At the back of a hollow motor shaft, 25.01 mm across, a sleeve must be fixed that holds a small ball bearing for the cable tube inside and drives a brake disc and an encoder ring outside. From the shaft's end face, the 20 × 27 × 4 bearing lies 8 to 12 mm behind; the encoder ring's 30.02 mm bore runs from 8.5 to 12.5 mm behind, where its lip stops on a 0.5 mm shim on the sleeve's end, and the ring is held by a nylon-tipped set screw; the disc works 0.5 to 5.5 mm ahead, and slides on a 30.05 mm hole with two flats 28.85 mm apart. A 32 mm hole in the end shield surrounds the shaft from 7.6 to 10.4 mm ahead, the motor's rear bearing ends 11 mm ahead, and the 20 mm tube passes right through; the brake holds 1.4 Nm, the shaft turns at 2500 rpm, and 120 sleeves are made a year.

Everything here sits within a few millimetres of radius, so one sleeve does all three jobs. It is turned from C45 and its flats are milled.

The outside is 30 mm, which suits the encoder ring and leaves 1 mm inside the end shield. Nine millimetres of bore grip the shaft with 0.02 mm of interference, helped by retaining compound, and stop 2 mm short of the rear bearing.

A 23.9 mm lip inside stops the shaft's end on one side and the ball bearing on the other, and clears the tube by almost 2 mm. The bearing's seat is 0.01 mm under its ring.

Two flats, 28.8 mm apart, run from the brake to the tail end. The disc slides on from behind and turns with the shaft, and the encoder's set screw bears on a flat. Over the bearing the flats leave 0.9 mm of wall.

The part in build123d (millimetres):

```python
"""Large tail sleeve. z runs backward from the drive's output face; the shaft's end face is at z = 101.5."""

from dataclasses import dataclass
from math import hypot
from build123d import *

FLANGE_RISE = 3.5
PLUG_TOP = 4.2
TAIL_H = 11.5
CASE_SPIGOT = 3
CASE_COVER = 4
INPUT_WALL = 3
REDUCER_GAP = 0.3
INPUT_DEPTH = 7
END_ROOM = 0.5
SNUG = 0.005
SHIELD_T = 4.5
EAR_T = 2
OVERHANG = 1
SENSOR_GAP = 0.3
SENSOR_H = 0.7
MOTOR_RING_SHIM = 0.5
SLEEVE_GRIP = 9
SLEEVE_FLAT = 0.6
TAIL_BEARING_W = 4
READER_T = 1
SPACER_L = 5
BOARD_T = 1.6
COVER_ROOM = 8


@dataclass(frozen=True)
class Size:
    """One size of the kit: its drive, elbow and clamp."""

    name: str
    r: float  # drum and elbow
    length: float  # drive, from face to face
    leg: float  # elbow, from its corner to each face
    ring_r: float  # ring on the cap
    ring_in: float
    lever_end: float  # degrees from the slit
    # the inside of the drive
    pilot_r: float
    index_d: int
    index_angles: tuple  # uneven, so that a module goes on one way only
    hub_r: float  # the reducer's output
    case_r: float
    spigot_r: float
    joint_z: float  # the reducer's case and the motor housing meet here, centred by the case's spigot
    front_z: float  # the motor's front bearing
    torques: tuple  # (rated, peak) of the joint, and the tilting moment that the reducer bears
    bearing: str
    journal_r: float
    bearing_r: float
    bearing_w: float
    boss_r: float  # round each motor bearing
    stator_r: float
    gap_r: float
    rotor_r: float
    stack: float
    winding: float
    can_r: float
    brake_r: float
    brake_l: float
    track_r: float  # between the two encoder rings
    post_r: float
    shield_screw_r: float
    tube_r: float
    sleeve_r: float
    tail_bearing: str
    tail_bearing_r: float
    screws: int  # between output flange and hub
    housing_screw: tuple  # (circle radius, count, length), through the drum's web and the reducer's case
    flange_screw_r: float

    tip_r = property(lambda s: s.r - 1.5)
    neck_r = property(lambda s: s.tip_r - FLANGE_RISE)
    index_r = property(lambda s: (s.neck_r + s.pilot_r) / 2)
    clamp_r = property(lambda s: s.r + 1.5)
    reducer_end = property(lambda s: s.joint_z + CASE_SPIGOT)
    hub_end = property(lambda s: s.reducer_end - CASE_COVER - REDUCER_GAP)
    input_floor = property(lambda s: s.reducer_end - INPUT_DEPTH)
    shaft_z = property(lambda s: s.input_floor + END_ROOM)
    front_end = property(lambda s: s.front_z + s.bearing_w)
    rotor_z = property(lambda s: s.front_end + 2)
    stack_z = property(lambda s: s.rotor_z - OVERHANG)
    stack_end = property(lambda s: s.stack_z + s.stack)
    rotor_end = property(lambda s: s.stack_end - OVERHANG)
    pocket_z = property(lambda s: s.stack_z - s.winding - 1)
    rear_z = property(lambda s: s.rotor_end + 1)
    can_end = property(lambda s: s.stack_end + s.winding + 2.5)
    brake_z = property(lambda s: s.can_end + SHIELD_T)
    brake_end = property(lambda s: s.brake_z + s.brake_l)
    shaft_end = property(lambda s: s.brake_z + 6)
    tail_z = property(lambda s: s.brake_end)
    sleeve_end = property(lambda s: s.tail_z + TAIL_BEARING_W)
    ring_z = property(lambda s: s.brake_end + 0.5)
    ring_seat = property(lambda s: s.sleeve_end + MOTOR_RING_SHIM)
    track_z = property(lambda s: s.brake_end + 7)
    tube_end = property(lambda s: s.track_z + 3.3)
    reader_z = property(lambda s: s.track_z + SENSOR_GAP + SENSOR_H)
    board_z = property(lambda s: s.reader_z + READER_T + SPACER_L)
    board_top = property(lambda s: s.board_z + BOARD_T)
    lid_z = property(lambda s: s.board_top + COVER_ROOM)
    tail_seat = property(lambda s: s.board_top + TAIL_H - PLUG_TOP - s.length)  # of a plug over the rear face
    board_r = property(lambda s: s.post_r + 3.25)
    cover_r = property(lambda s: s.pilot_r - 0.2)
    post_l = property(lambda s: s.reader_z - s.brake_z - EAR_T)
    input_bore = property(lambda s: s.journal_r - 0.5)
    input_r = property(lambda s: s.input_bore + INPUT_WALL)
    shaft_bore = property(lambda s: s.tube_r + 0.5)
    race_r = property(lambda s: s.journal_r + 0.32 * (s.bearing_r - s.journal_r))
    tail_lip_r = property(lambda s: (s.tube_r + s.tail_bearing_r) / 2 + 0.2)
    bearing_seat_r = property(lambda s: s.bearing_r + SNUG)
    brake_bore = property(lambda s: s.sleeve_r + 2.5)
    lead_r = property(lambda s: s.brake_r + 2)


LARGE = Size(
    name="Large", r=51, length=64, leg=62, ring_r=45, ring_in=37.5, lever_end=88,
    pilot_r=40, index_d=4, index_angles=(0, 45, 90, 135, 180, 225, 255, 315),
    hub_r=31.5, case_r=42.5, spigot_r=34, joint_z=47.5, front_z=55.5, torques=(87, 150, 220),
    bearing="6805", journal_r=12.5, bearing_r=18.5, bearing_w=7, boss_r=21,
    stator_r=34.5, gap_r=24.5, rotor_r=15, stack=20, winding=5, can_r=39.5, brake_r=30, brake_l=14, track_r=17.5, post_r=35.5, shield_screw_r=36.6,
    tube_r=10, sleeve_r=15, tail_bearing="6704", tail_bearing_r=13.5,
    screws=12, housing_screw=(38.5, 16, 40), flange_screw_r=27.5)
UP = (Align.CENTER, Align.CENTER, Align.MIN)


def chamfered(outline):
    """An outline of (r, z) and (r, z, chamfer) corners, as plain points."""
    points = []
    for k, (r, z, *size) in enumerate(outline):
        if not size:
            points.append((r, z))
            continue
        for other in (outline[k - 1], outline[(k + 1) % len(outline)]):
            share = size[0] / hypot(other[0] - r, other[1] - z)
            points.append((r + (other[0] - r) * share, z + (other[1] - z) * share))
    return points


def half_section(outline, plane=Plane.XZ):
    with BuildSketch(plane) as sketch:
        Polygon(*chamfered(outline), align=None)
    return sketch.sketch


def tail_sleeve_outline(s):
    front, grip, seat = s.shaft_end - SLEEVE_GRIP, s.journal_r - SNUG, s.tail_bearing_r - SNUG
    return [(grip, front, 0.4), (s.sleeve_r, front, 0.3), (s.sleeve_r, s.sleeve_end, 0.3), (seat, s.sleeve_end, 0.3), (seat, s.tail_z),
            (s.tail_lip_r, s.tail_z), (s.tail_lip_r, s.shaft_end), (grip, s.shaft_end)]


s = LARGE

with BuildPart() as part:
    revolve(half_section(tail_sleeve_outline(s)), Axis.Z)
    with Locations(*[(side * (s.sleeve_r - SLEEVE_FLAT + 2), 0, s.brake_z) for side in (1, -1)]):
        Box(4, 2 * s.sleeve_r, s.sleeve_end - s.brake_z, align=UP, mode=Mode.SUBTRACT)

result = part.part
```
